- Joins a drone's landing leg to the horizontal tube it hangs from; this is the half under the tube.
- Datum: the tube's axis, at the leg's centre.
- Tube: 22.2 mm outside, 1.6 mm wall, cross-drilled 4.1 mm vertically at the datum for a 4 × 26 mm pin.
- Two leg plates stand 34 mm apart, one on each side of the tube. Each has two 3.2 mm holes, 5.5 mm below the axis and 6 mm each way along the tube.
- The upper clamp half sends down two M2.5 screws, 14.2 mm each side of the axis.
- Touchdown: 230 N upward, 51 mm outboard: 11.7 N m.
- The leg may neither turn on the tube nor slide off.
- 80 a year.

This block has three jobs: spacing the plates, gripping the tube and holding the pin. Its width is therefore exactly the 34 mm between the plates, and they bolt straight to its sides. Beside the bore there is 7.3 mm of metal at the M3 holes, enough for 6 mm of thread.

It is 20 mm long, so the 11.7 N m has some length of tube to bear on. The top face lies 0.25 mm under the tube's axis, so the clamp closes on the tube first.

The block is 15 mm high, which leaves 4.1 mm under the 22.25 mm bore. A reamed 3.98 mm hole there grips the pin, which enters both tube walls and stops turning and sliding even if the clamp loosens.

The section is constant, so it is milled upright in aluminium. All the holes follow in a jig.

CAD program (build123d, mm):

```python
"""Leg saddle."""

from build123d import *

M3 = 3
M25 = 2.5
PIN_SEAT = 3.98
CLAMP_SLIT = 0.5
CLAMP_BORE = 22.25
LEG_GAP = 34
SADDLE_L, SADDLE_H, SADDLE_SCREW_X, SADDLE_SCREW_Z = 20, 15, 6, 5.5
CAP_SCREW_Y = 14.2
BACK = (0, 1, 0)
SIDES = (-1, 1)


def facing(point, way, across=None):
    """A place whose z points along way."""
    return Location(Plane(origin=point, z_dir=way, x_dir=across))


def half_clamp(width, low, high):
    with BuildSketch() as section:
        with Locations((0, low)):
            Rectangle(width, high - low, align=(Align.CENTER, Align.MIN))
        Circle(CLAMP_BORE / 2, mode=Mode.SUBTRACT)
    return section.sketch


SADDLE_HOLES = [(s * SADDLE_SCREW_X, -SADDLE_SCREW_Z) for s in SIDES]


def saddle_section():
    return half_clamp(LEG_GAP, -CLAMP_SLIT / 2 - SADDLE_H, -CLAMP_SLIT / 2)


with BuildPart() as saddle:
    extrude(Plane.YZ * saddle_section(), amount=SADDLE_L / 2, both=True)
    with GridLocations(0, 2 * CAP_SCREW_Y, 1, 2):
        Hole(M25 / 2)
    with Locations(*[facing((x, 0, z), BACK) for x, z in SADDLE_HOLES]):
        Hole(M3 / 2)
    Hole(PIN_SEAT / 2)

result = saddle.part
```
